- Job: hold a long LED board upright behind a robot's front window.
- Datum: midway between the two shelf screws, on the shelf's top face.
- Shelf: 1.52 mm sheet with M4 screws from below at x = ±70. Its front edge is 15 mm ahead.
- Board: 270 x 42 x 1.6 mm. Its front face leans back 10°, with the centre 53 mm up and 13 mm ahead. M3 screws from the front at x = ±36 and ±108, on the centre line.
- The board's lead leaves its back 48 mm to one side and 15 mm below centre, and runs straight back.
- Room: another bracket stands 21 mm behind the screws. The screws that hold the shelf itself have their heads, 7.6 mm across, on its top at x = ±108, 7 mm behind the datum.
- Load: the board's own weight, under 1 N.
- Environment: inside a cover, dry.
- Yearly need: 600.

One bend answers this brief: a flat foot on the shelf and a web that leans back 10°. I cut it from 1.52 mm DC01 steel by laser, bend it once and zinc-plate it.

The foot is 190 mm wide, which keeps it 9 mm clear of the screw heads at ±108 mm, and ends 9 mm behind its own screws, well short of the next bracket. It has two 5.4 mm holes for self-clinching M4 nuts, so the screws can be driven from below with no spanner above.

The web must reach the outer board screws at ±108 mm, beyond the foot. So its upper part widens to 240 mm as a band 28 mm high. Four 4.2 mm holes take self-clinching M3 standoffs, which hold the solder side clear of the steel.

Below the standoffs a slot 120 x 26 mm lets the lead run straight back. The weight is trivial, so the steel left beside the slot is ample.

CAD program (build123d, mm):

```python
"""Light bracket, drawn where it stands in the robot: x across, -y ahead, z up from the floor.

The brief's datum lies at (0, -139, 155.88).
"""

from math import cos, radians, sin, tan
from build123d import *

PLATE, SHEET, PCB = 2.66, 1.52, 1.6
STANDOFF, STANDOFF_HOLE, CLINCH_HOLE = 8, 4.2, 5.4  # self-clinching M3 standoffs and nuts, and M4 nuts
HEM_Z, SHELL_TOP = 88, 235
HEM_REAR, TOP_REAR = 173, 160  # rear of the robot's cover, at its hem and top
SHELL_ROWS = [  # height, half width, front, rear, corner radius
    (HEM_Z, 175, 186, HEM_REAR, 46),
    ((HEM_Z + SHELL_TOP) / 2, 172, 176, (HEM_REAR + TOP_REAR) / 2, 44),
    (SHELL_TOP, 162, 159, TOP_REAR, 41),
]
BOW = 5
TAPER = 4.5
FRONT_LEAN = 10
LAMP_Z = 207
CASTOR_H = 79
BALLAST = (290, 69.85, 12.7)
CHASSIS_Z = CASTOR_H + BALLAST[2]
FLOOR_Z = CHASSIS_Z + PLATE
POST_H = 60
SHELF_Z = FLOOR_Z + POST_H
SHELF_TOP = SHELF_Z + SHEET
LIGHT_Y = -152  # face of the light board, at its centre
LIGHT_WEB, LIGHT_FOOT, LIGHT_SCREWS = 240, (190, -130), [(-70, -139), (70, -139)]
LIGHT_HOLES = [(-108, 0), (-36, 0), (36, 0), (108, 0)]


def front_y(x, z):
    """Where the front of the robot's cover lies."""
    t = (z - HEM_Z) / (SHELL_TOP - HEM_Z)
    half, front = (sum(row[k] * w for row, w in zip(SHELL_ROWS, ((1 - t) * (1 - 2 * t), 4 * t * (1 - t), t * (2 * t - 1)))) for k in (1, 2))
    return BOW * (x / (half - TAPER)) ** 2 - front


def on_front(x, z, y=None):
    """A plane that leans as the cover's front does, its z pointing out: on the cover, or at y if that is given."""
    return Plane((x, front_y(x, z) if y is None else y, z), (1, 0, 0), (0, -cos(radians(FRONT_LEAN)), sin(radians(FRONT_LEAN))))


def strip(plane, path, thickness):
    """The section of a bent sheet: path is its right-hand face, and the inside radii equal the thickness."""
    points = [Vector(*p) for p in path]
    ways = [(b - a).normalized() for a, b in zip(points, points[1:])]
    lefts = [Vector(-w.Y, w.X) for w in ways]
    mitres = [lefts[0], *((a + b) / (1 + a.dot(b)) for a, b in zip(lefts, lefts[1:])), lefts[-1]]
    other = [p + m * thickness for p, m in zip(points, mitres)]
    with BuildSketch(plane) as section:
        Polygon(*points, *other[::-1], align=None)
        for p, q, a, b in zip(points[1:], other[1:], ways, ways[1:]):
            inner, outer = (q, p) if a.cross(b).Z > 0 else (p, q)
            fillet(section.vertices().sort_by_distance(inner)[0], thickness)
            fillet(section.vertices().sort_by_distance(outer)[0], 2 * thickness)
    return section.sketch


def holes(places, d, z, depth):
    """Plain holes that go down from z."""
    return [Solid.make_cylinder(d / 2, depth, Plane((x, y, z), z_dir=(0, 0, -1))) for x, y in places]


LIGHT_PLANE = on_front(0, LAMP_Z + 2, LIGHT_Y).offset(-PCB)  # the light board's back

back = LIGHT_PLANE.offset(-STANDOFF)
face = back.offset(SHEET)
top = face.from_local_coords((0, 14))
heel = top.Y - (top.Z - SHELF_TOP) * tan(radians(FRONT_LEAN))
with BuildPart() as bracket:
    extrude(strip(Plane.YZ, [(top.Y, top.Z), (heel, SHELF_TOP), (LIGHT_FOOT[1], SHELF_TOP)], SHEET), LIGHT_FOOT[0] / 2, both=True)
    with BuildSketch(back):
        RectangleRounded(LIGHT_WEB, 28, 4)
    extrude(amount=SHEET)
    with BuildSketch(back):
        with Locations(*LIGHT_HOLES):
            Circle(STANDOFF_HOLE / 2)
        with Locations((0, -22)):
            SlotOverall(120, 26)
    extrude(amount=SHEET, mode=Mode.SUBTRACT)
    add(holes(LIGHT_SCREWS, CLINCH_HOLE, SHELF_TOP + SHEET, SHEET), mode=Mode.SUBTRACT)

result = bracket.part
```
